We need the cover that closes a planetary gearbox on the motor side and carries its input bearing. Datum: the face that meets the motor adapter.
- Adapter: register 80 H7, 4.2 deep, in front of the datum; its pocket behind is 115 in bore. Four M8 screws on a 100 circle at 0° reach 13.5 in. A 4 mm pin at radius 45, 10°, clocks it. The motor's clamp turns in the adapter's 75 bore, and ends 3.5 in front of the datum.
- Ring gear: face at 25, seat 100 H6 x 4.5. Eight M4 x 60 screws on a 107 circle, first at 22.5°, pass its 43 mm length into threads 10 deep. Two 4 mm pins stand 6 out of it on that circle, at 12° and 192°.
- Bearing 62 x 14 from 9 to 23, free to slide against a wave washer needing a 1.5 gap.
- A 50 mm gear must pass through from the motor side.
- Planet pins and clips orbit within 91 diameter, from 26.9 on.

Torque 63 Nm; 1,000 a year; light.

The motor's alignment depends on nose, bearing seat and spigot sharing one axis, so I turn all three in one chucking, from 6061-T6 bar. Nose (80.02) and spigot (100.02) are light presses, each 4 long. The bearing bore is 62.02, so the bearing can slide.

The bearing goes in from the motor side against the washer, whose shoulder is at 24.5, and a circlip in a 65 groove holds it. The shoulder's throat is 53, which passes the 50 mm gear. Beyond it a 94 mm recess, starting at 26, clears the orbiting pins by 0.9.

An M4 x 60 screw through a 43 mm ring leaves 17 mm. I make the rim 9 thick, so 8 mm of thread engages. Four curved notches, 16 deep, bring the screw heads down to that rim and save weight. The four lugs left between them keep the full thickness, which the M8 threads need at 16 deep.

CAD program (CadQuery, mm):

```python
"""Input plate."""

from math import cos, hypot, radians, sin, tan
import cadquery as cq

BODY_D = 115
LEAD_IN = 0.5  # chamfer on spigots, seats and bores
BURR = 0.3  # broken edge
PITCH = {3: 0.5, 4: 0.7, 6: 1, 8: 1.25, 10: 1.5}  # ISO coarse threads
CLEARANCE = {3: 3.4, 4: 4.5, 8: 9}
DRILL_POINT = 140
BEARING_D = 62
BEARING_W = 14
WAVE_GAP = 1.5  # about 60 N, and 1 of travel for a warm motor shaft
CIRCLIPS = {12: (11.5, 1.1, 1, 1.8, 3.3, 1.7), 25: (23.9, 1.3, 1.2, 3, 4.4, 2),
            35: (33, 1.6, 1.5, 3.9, 5.6, 2.5), 62: (65, 2.15, 2, 5.5, 7.3, 2.5)}
BORE_GROOVE_D, BORE_GROOVE_W, BORE_CLIP_T = CIRCLIPS[BEARING_D][:3]
ADAPTER_L = 57.5
CLAMP_ROOM_D, X_SEAM = 75, 28.5
REGISTER_D = 80
NOSE_L = 4
ADAPTER_WEB = X_SEAM + NOSE_L
ADAPTER_CIRCLE = 100
ADAPTER_THREAD = 8
TIE_CIRCLE = 107
TIE_THREAD = 4
TIES = 8
TIE_ANGLE = 180 / TIES
SPRING_PIN_D = 4
SPRING_PIN_ANGLE = 12
SPRING_PIN_SINK, SPRING_PIN_ROOM = 6, 7  # into the piece that takes it first, and into its mate
ADAPTER_SPRING_PIN_R = 45
ADAPTER_SPRING_PIN_ANGLE = 10
PLATE_L, PLATE_RIM_T = ADAPTER_L - ADAPTER_WEB, 9
PLATE_D = BODY_D - 0.2  # clear of the adapter's pocket
NOSE_D = REGISTER_D + 0.02  # n6, a light press that the adapter's screws draw home: the motor stands within 0.02 of the bearing's axis
PLATE_BORE = BEARING_D + 0.02  # H7: the input bearing slides against its wave washer
SPIGOT_D, SPIGOT_L = 100, 4
SPIGOT_FIT_D = SPIGOT_D + 0.02  # n6 in the ring gear's H6 seat: the plate is pressed in, and has no play
PLATE_ROOM_DEPTH = 4.5  # the clamp's room ends early, to leave a lip for the bearing's circlip
PLATE_BEARING_Z, PLATE_THROAT_D, PLATE_SHOULDER_T = 9, 53, 1.5
PLATE_THREAD_DEPTH = 16
NOTCH_R, NOTCH_W = 52, 16  # room for two tie screws' heads between the lugs
FLANGE_EDGE = 0.8
DISC_ROOM_D = 94
PLATE_SHOULDER_Z = PLATE_BEARING_Z + BEARING_W + WAVE_GAP
PLATE_FLOOR_Z = PLATE_SHOULDER_Z + PLATE_SHOULDER_T
PLATE_OUTSIDE = [(NOSE_D, -NOSE_L, LEAD_IN), (NOSE_D, 0), (PLATE_D, 0, FLANGE_EDGE), (PLATE_D, PLATE_L, BURR), (SPIGOT_FIT_D, PLATE_L),
                 (SPIGOT_FIT_D, PLATE_L + SPIGOT_L, LEAD_IN)]
PLATE_INSIDE = [(CLAMP_ROOM_D, -NOSE_L, BURR), (CLAMP_ROOM_D, PLATE_ROOM_DEPTH), (PLATE_BORE, PLATE_ROOM_DEPTH, LEAD_IN), (PLATE_BORE, PLATE_SHOULDER_Z),
                (PLATE_THROAT_D, PLATE_SHOULDER_Z), (PLATE_THROAT_D, PLATE_FLOOR_Z, BURR), (DISC_ROOM_D, PLATE_FLOOR_Z), (DISC_ROOM_D, PLATE_L + SPIGOT_L, BURR)]
PLATE_GROOVE = (BORE_GROOVE_D, PLATE_BEARING_Z - BORE_CLIP_T, BORE_GROOVE_W)


def polar(r, angle):
    return r * cos(radians(angle)), r * sin(radians(angle))


def circle_of(d, count, first=0):
    return [polar(d / 2, first + 360 * k / count) for k in range(count)]


ADAPTER_HOLES = circle_of(ADAPTER_CIRCLE, 4)
TIE_HOLES = circle_of(TIE_CIRCLE, TIES, TIE_ANGLE)
PLATE_SPRING_PIN_HOLES = circle_of(TIE_CIRCLE, 2, SPRING_PIN_ANGLE)
ADAPTER_SPRING_PIN_HOLES = [polar(ADAPTER_SPRING_PIN_R, ADAPTER_SPRING_PIN_ANGLE)]


def chamfered(corners):
    """The points (diameter, z) of a turned outline, with its chamfers cut."""
    points = []
    for k, (d, z, *size) in enumerate(corners):
        if not size:
            points.append((d, z))
            continue
        for d2, z2, *_ in (corners[k - 1], corners[(k + 1) % len(corners)]):
            dr, dz = (d2 - d) / 2, z2 - z
            scale = size[0] / hypot(dr, dz)
            points.append((d + 2 * dr * scale, z + dz * scale))
    return points


def turned(outside, inside):
    """A turned piece about the z axis."""
    points = [(d / 2, z) for d, z in chamfered([*outside, *reversed(inside)])]
    return cq.Workplane("XZ").polyline(points).close().revolve(360, (0, 0, 0), (0, 1, 0))


def groove(root_d, z, width, open_d):
    return turned([(root_d, z), (root_d, z + width)], [(open_d, z), (open_d, z + width)])


def tap_drill(thread):
    return round(thread - PITCH[thread] + 0.01, 1)


def tap_drill_depth(thread, depth):
    return round(depth + 3 * PITCH[thread])


def point_length(d, angle=DRILL_POINT):
    return d / 2 / tan(radians(angle / 2))


def tapped(thread, depth):
    """A countersunk tapped hole, down from z = 0; its tap drill ends in a point."""
    mouth_d, core = thread + 2 * BURR, tap_drill(thread)
    end = tap_drill_depth(thread, depth)
    return turned([(mouth_d, 0), (thread, -point_length(mouth_d - thread, 90)), (thread, -depth), (core, -depth),
                   (core, -end), (0, -end - point_length(core))], [(0, 0)])


def pin_hole(d, depth):
    """A drilled blind hole with a lead-in, down from z = 0."""
    return turned([(d + 2 * BURR, 0), (d, -BURR), (d, -depth), (0, -depth - point_length(d))], [(0, 0)])


def cut_front(body, tool, z, points):
    """Cut holes in a face that looks toward the output."""
    for x, y in points:
        body = body.cut(tool.translate((x, y, z)))
    return body


def cut_back(body, tool, z, points):
    """Cut holes in a face that looks toward the motor."""
    return cut_front(body, tool.rotate((0, 0, 0), (1, 0, 0), 180), z, points)


def notch_point(angle, r, across):
    """A point at r along the ray at this angle, and off to its side."""
    x, y = polar(r, angle)
    dx, dy = polar(across, angle + 90)
    return x + dx, y + dy


plate = turned(PLATE_OUTSIDE, PLATE_INSIDE).cut(groove(*PLATE_GROOVE, PLATE_THROAT_D))

first, last = TIE_ANGLE, TIE_ANGLE + 360 / TIES
end_r = NOTCH_W / 2
diagonal = end_r * sin(radians(45))
notch = (
    cq.Workplane("XY")
    .moveTo(*notch_point(first, NOTCH_R + NOTCH_W, -end_r))
    .lineTo(*notch_point(first, NOTCH_R, -end_r))
    .threePointArc(notch_point(first, NOTCH_R - diagonal, -diagonal), polar(NOTCH_R - end_r, first))
    .threePointArc(polar(NOTCH_R - end_r, (first + last) / 2), polar(NOTCH_R - end_r, last))
    .threePointArc(notch_point(last, NOTCH_R - diagonal, diagonal), notch_point(last, NOTCH_R, end_r))
    .lineTo(*notch_point(last, NOTCH_R + NOTCH_W, end_r))
    .close()
    .extrude(PLATE_L - PLATE_RIM_T)
)
for k in range(4):
    plate = plate.cut(notch.rotate((0, 0, 0), (0, 0, 1), 90 * k))

plate = (
    plate.copyWorkplane(cq.Workplane("XY", origin=(0, 0, PLATE_L)))
    .pushPoints(TIE_HOLES)
    .hole(CLEARANCE[TIE_THREAD])
)
plate = cut_back(plate, tapped(ADAPTER_THREAD, PLATE_THREAD_DEPTH), 0, ADAPTER_HOLES)
plate = cut_back(plate, pin_hole(SPRING_PIN_D, SPRING_PIN_SINK), 0, ADAPTER_SPRING_PIN_HOLES)
plate = cut_front(plate, pin_hole(SPRING_PIN_D, SPRING_PIN_ROOM), PLATE_L, PLATE_SPRING_PIN_HOLES)

result = plate
```
